In a servo's reduction this compound gear takes the motor's speed down by 5.67 and hands it on by 4.5, running greased at 3,035 rpm with 0.028 N m at stall, inside a case that may reach 60 °C. Heights are in mm above the servo's bottom face: it turns on a fixed 1.46 pin and rests on a 3.1 mm post that ends at 23.9, above a deck at 23; the brass motor pinion (9 teeth, module 0.3, 20 degrees, shifted +0.45) is 9.0 away at 22.9 to 24.9, and the driven wheel (45 teeth, module 0.35, 25 degrees, tip diameter 16.2) is 9.6 away on the same side at 24.9 to 26.9 and is lowered in afterwards. Another gear rests on its top at 27.4, and the room round it is 16.4 across; 200,000 are needed yearly.

Speed matters more than strength here, so the gear is acetal, which slides well on steel and brass. At stall its small teeth carry 0.028 / 0.00175 = 16 N over 2 mm of face, an estimated 37 MPa. Acetal at 60 °C bears about 45, so the margin is thin when hot.

The wheel has 51 teeth and is 1.1 mm thick, from 23.3 to 24.4. That keeps 0.3 mm over the deck and 0.5 under the next wheel. The pinion has ten teeth and runs up to 27.2, with chamfered upper ends for the wheel that comes down on it.

A 3.5 mm recess underneath lets the post reach up into the gear. The 1.5 mm bore is then 3.5 mm long and is moulded on a ground pin. On top, a 2.6 mm collar carries the next gear at a small radius, so it drags little. The gate's stub sits in a shallow well.

The model, in build123d:

```python
"""First gear."""

from math import acos, cos, degrees, pi, radians, sin, tan
from build123d import *

DRAFT = 0.5
LEAD_IN = 0.3
SLIP = 0.02
STAGES = [(9, 51, 0.3, 20, 9, 0.45, (0, 0.05)),
          (10, 45, 0.35, 25, 9.6, 0.3, (0, 0.05)),
          (10, 32, 0.45, 25, 9.6, 0.4, (0.01, 0.04)),
          (10, 27, 0.6, 25, 11.25, 0.35, (0.03, 0.03))]
PINION_TOOTH, WHEEL_TOOTH = (0.9, 1.25), (1, 1.15)  # addendum and dedendum in modules: the pinions are topped for a broad tip
ROOT_ROUND = 0.25  # depth of the round root, in modules
TOOTH_LEAD_IN = 0.2
WHEEL_1_Z, PINION_1_TOP = (23.3, 24.4), 27.2
PINION_3_LOW = 27.4
PIN_HOLE = 1.5
BORE_LEAD_IN = 0.1
LONG_POST_TOP = 23.9
RECESS_1_D, COLLAR_1_D = 3.5, 2.6
GATE_WELL_D = 2
GATE_1 = (3.6, 0.3)
SIDES = (-1, 1)


def lean(height):
    """How far a drafted wall leans over that height."""
    return height * tan(radians(DRAFT))


def level(z):
    return Plane.XY.offset(z)


def polar(radius, angle):
    return radius * cos(radians(angle)), radius * sin(radians(angle))


def turned(*outline):
    """A solid of revolution about Z through (radius, height) points."""
    with BuildPart() as body:
        with BuildSketch(Plane.XZ):
            Polygon(*outline, align=None)
        revolve(axis=Axis.Z)
    return body.part


def peg(diameter, root, tip, mouth=0.0):
    """A drafted round boss or core pin from its root to its tip; mouth flares the root, as the lead-in of a hole."""
    r, way = diameter / 2, 1 if tip > root else -1
    flare = [(r + mouth, root), (r, root + way * mouth)] if mouth else [(r, root)]
    return turned((0, root), *flare, (r - lean(abs(tip - root)), tip), (0, tip))


def socket(diameter, mouth, floor, lead_in=LEAD_IN):
    """A parallel seat with a lead-in at its mouth."""
    r, way = diameter / 2, 1 if floor > mouth else -1
    return turned((0, mouth), (r + lead_in, mouth), (r, mouth + way * lead_in), (r, floor), (0, floor))


def tooth_lead_in(stage, end, way):
    """What a chamfer takes off a pinion's teeth at their upper (1) or lower (-1) end, so that they slide into mesh."""
    tip = pinion_tip(stage)
    return turned((tip - TOOTH_LEAD_IN, end), (tip + TOOTH_LEAD_IN, end), (tip + TOOTH_LEAD_IN, end - 2 * way * TOOTH_LEAD_IN))


def inv(angle):
    return tan(angle) - angle


def pinion_tip(stage):
    teeth, _, module, _, _, shift, _ = STAGES[stage]
    return module * (teeth / 2 + shift + PINION_TOOTH[0])


def involute(teeth, module, pressure_angle, shift, tooth, thinning, first):
    """A spur gear in plan, with a tooth at the angle first."""
    alpha = radians(pressure_angle)
    base, tip, root = module * teeth / 2 * cos(alpha), module * (teeth / 2 + shift + tooth[0]), module * (teeth / 2 + shift - tooth[1])

    def half_tooth(radius):
        return degrees((pi / 2 + 2 * shift * tan(alpha) - thinning / module) / teeth + inv(alpha) - inv(acos(min(base / radius, 1))))

    start = max(base, root + ROOT_ROUND * module)
    flank = [(r, half_tooth(r)) for r in (start, (start + tip) / 2, tip)]
    foot, pitch, edges = flank[0][1], 360 / teeth, []
    for middle in (first + k * pitch for k in range(teeth)):
        for side in SIDES:
            edges.append(Edge.make_three_point_arc(*[polar(r, middle + side * a) for r, a in flank]))
        edges.append(Edge.make_three_point_arc(*[polar(tip, middle + k * flank[-1][1]) for k in (-1, 0, 1)]))
        edges.append(Edge.make_three_point_arc(polar(start, middle + foot), polar(root, middle + pitch / 2), polar(start, middle + pitch - foot)))
    return Face(Wire(edges))


def pinion_teeth(stage, facing):
    """The pinion of a stage, with a tooth facing its wheel."""
    teeth, _, module, angle, _, shift, (backlash, _) = STAGES[stage]
    return involute(teeth, module, angle, shift, PINION_TOOTH, backlash, facing)


def wheel_teeth(stage, facing):
    """The wheel of a stage, with a gap facing its pinion; its shift makes up the centre distance."""
    small, teeth, module, angle, centres, pinion_shift, (_, backlash) = STAGES[stage]
    alpha, mean_teeth = radians(angle), (small + teeth) / 2
    running = acos(module * mean_teeth * cos(alpha) / centres)
    shift = (inv(running) - inv(alpha)) * mean_teeth / tan(alpha) - pinion_shift
    return involute(teeth, module, angle, shift, WHEEL_TOOTH, backlash, facing + 180 / teeth)


top = PINION_3_LOW - SLIP
with BuildPart() as gear:
    with BuildSketch(level(WHEEL_1_Z[0])):
        add(wheel_teeth(0, 180))
    extrude(amount=WHEEL_1_Z[1] - WHEEL_1_Z[0])
    with BuildSketch(level(WHEEL_1_Z[1])):
        add(pinion_teeth(1, 180))
    extrude(amount=PINION_1_TOP - WHEEL_1_Z[1])
    add(tooth_lead_in(1, PINION_1_TOP, 1), mode=Mode.SUBTRACT)
    # Gear 3 runs on the collar; the recess lets the deck's post reach up the pin
    add(peg(COLLAR_1_D, PINION_1_TOP, top))
    add(peg(RECESS_1_D, WHEEL_1_Z[0], LONG_POST_TOP), mode=Mode.SUBTRACT)
    add(socket(PIN_HOLE, LONG_POST_TOP, top, BORE_LEAD_IN), mode=Mode.SUBTRACT)
    with Locations((GATE_1[0], 0)):
        add(peg(GATE_WELL_D, WHEEL_1_Z[0], WHEEL_1_Z[0] + GATE_1[1]), mode=Mode.SUBTRACT)

result = gear.part
```
